For demonstrations a robot putts a golf ball, and this piece holds the putter on its tool face. The face, our datum, has a 31.5 mm recess 6.2 mm deep, four M6 threads 8.5 mm deep on a 50 mm circle, and on that circle, midway between two threads, a 6 mm pin hole 7 mm deep, for which a 12 mm long pin is supplied. The putter has a 9.5 mm steel shaft, stands square to the face and weighs 0.41 kg, most of it 440 mm away; the arm may also hold it level. The blade's angle must return after the holder has been taken off. It is used indoors, by students, and 6,000 a year are made.

Held level, the putter bends its holder with about 0.35 × 9.81 × 0.44 + 0.06 × 9.81 × 0.22 = 1.6 Nm. That is light, so the length of shaft that is held matters more than strength.

A 70 mm disc, 10 mm thick, has a pilot 5 mm long that fits the recess and centres it. The bore runs through both, which gives 15 mm for bonding the shaft with a 0.03 mm glue line.

The pin only sets the angle. It stands in a radial slot 5.3 mm deep, so it cannot fight the pilot, and it is shut in with 0.3 mm of end play. Four M6 screws sit in counterbores 6 mm deep, so their heads don't stand out.

All of it is turned from 6061-T6 bar, then drilled and slotted. Tumbling before anodising leaves no sharp edge for students' hands.

The model, in CadQuery:

```python
"""Putter holder. Its pilot centres it on the tool face. The dowel, shut in between the tool face's hole and a slot, only clocks it.
The tool face lies at z = -99.6, with the arm above it: the pilot points up, the putter down."""

import cadquery as cq

TOOL_FACE = -99.6
SLIP = 0.015
BOND = 0.03
LEAD = 0.4
CLEARANCE = {2: 2.4, 3: 3.4, 4: 4.5, 6: 6.6, 8: 9}
DOWEL_FIT = 0.02
DOWEL_SLOT = 1  # a dowel that only clocks a piece stands in a radial slot, so much longer than wide
TOOL_CIRCLE = 25
TOOL_RECESS = 15.75
TOOL_PIN = 6
HOLDER_R, HOLDER_T, HOLDER_PILOT, HOLDER_SLOT_DEPTH, HOLDER_COUNTERBORE = 35, 10, 5, 5.3, (11, 6)
PUTTER_R = 4.75


def holder_profile():
    face, top = TOOL_FACE - HOLDER_T, TOOL_FACE + HOLDER_PILOT
    bore, pilot = PUTTER_R + BOND, TOOL_RECESS - SLIP
    return [
        (bore, face + LEAD),
        (bore + LEAD, face),
        (HOLDER_R - 1.5, face),
        (HOLDER_R, face + 1.5),
        (HOLDER_R, TOOL_FACE - LEAD),
        (HOLDER_R - LEAD, TOOL_FACE),
        (pilot, TOOL_FACE),
        (pilot, top - 0.6),
        (pilot - 0.6, top),
        (bore, top),
    ]


holder = (
    cq.Workplane("XZ")
    .polyline(holder_profile())
    .close()
    .revolve(360, (0, 0, 0), (0, 1, 0))
)

# bolts
holder = (
    holder.faces("<Z")
    .workplane(origin=(0, 0, 0))
    .polarArray(TOOL_CIRCLE, 45, 360, 4)
    .cboreHole(CLEARANCE[6], *HOLDER_COUNTERBORE)
)

# A slot along x, whose flanks fit the dowel.
dowel_d = TOOL_PIN + DOWEL_FIT
holder = (
    holder.copyWorkplane(cq.Workplane("XY", origin=(TOOL_CIRCLE, 0, TOOL_FACE)))
    .slot2D(DOWEL_SLOT + dowel_d, dowel_d)
    .cutBlind(-HOLDER_SLOT_DEPTH)
)

result = holder
```
